A drone's canopy sits on a sloping plastic nose, and water must not creep in between. There is one such joint on each side, mirrored; a single part for both is preferred, 4,000 a year.

Work in the slope's plane: x from the centre line, y up the slope from the canopy's front screws. The canopy's 2.5 mm wall has its outer face through about (124, 72), (130.5, 47), (116.5, 0), (104, −46), (89, −58), (78, −58), (74, −63) and (70, −63). Round feet, 9 mm across, at (124, 0) hold it 1 mm above the nose. The nose's surface ends in front at y −58.6, and is open inside a line from (92, −21) to (116, 73).

The canopy is taken off for service. It is thin, so the seal must yield easily. Sun, rain and hose water.

With only 1 mm of height and a flexible wall above, this wants soft foam: closed-cell EPDM, 1.5 mm thick, squeezed by a third. It is die-cut flat and bonded to the nose. A flat piece can be turned over, so one outline serves both sides.

The strip follows the canopy's wall, with most of its spare width on the inside. Beside the screw about 1.9 mm is left outside the wall, but near the front corner, at y −46, only about 0.6 mm, so the fit there is to be checked on moulded parts. At the widest place, near y 47, it reaches from about x 124 to 134. Then it runs forward and turns inward along the front to x 69.

From x 78 inward the canopy's wall swings forward to y −63, but the nose ends at y −58.6. A strip that ran straight on to about y −61 would lap the wall by only about half a millimetre, with nothing under it, and could leak. So the strip steps forward at x 79 and reaches y −64, 1 mm beyond the wall. The nose's designer is asked for a lip to carry it: 6 mm long, on the front edge from x 69 to 80, flush with the slope and as thick as the nose's wall. The lip ends at y −64.6, so all the foam under the wall is backed; without the lip this end does not seal.

Beside the screw its outer edge draws in to x 118.5 and passes the foot with about 0.7 mm to spare. The foot thus stands on hard plastic and sets the squeeze, however firmly the screw is tightened. The inner edge stays on the nose's surface, outside the opening.

The model, in OpenSCAD:

```openscad
// Rim gasket. Under each half of the canopy's sloping rim; y is measured up the slope from the canopy's front screws.

$fn = 96;

RIM_FOAM = 1.5;

// from x 79 inward the strip steps out over the lip on the nose's front edge, to pass under the canopy's wall
corners = [
    [127, 71], [134, 48], [118.5, 0], [101, -58], [79, -60], [79, -64],
    [69, -64], [69, -50], [92, -48], [124, 47], [118, 71]
];
bottom = 0;
thickness = RIM_FOAM;
radius = 1;

// A polygon through corners, with its outer and inner corners rounded.
module outline(corners, radius) {
    offset(r = -radius) offset(delta = radius)
        offset(r = radius) offset(delta = -radius)
            polygon(corners);
}

module prism(corners, start, end, radius) {
    translate([0, 0, start])
        linear_extrude(height = end - start)
            outline(corners, radius);
}

prism(corners, bottom, bottom + thickness, radius);
```
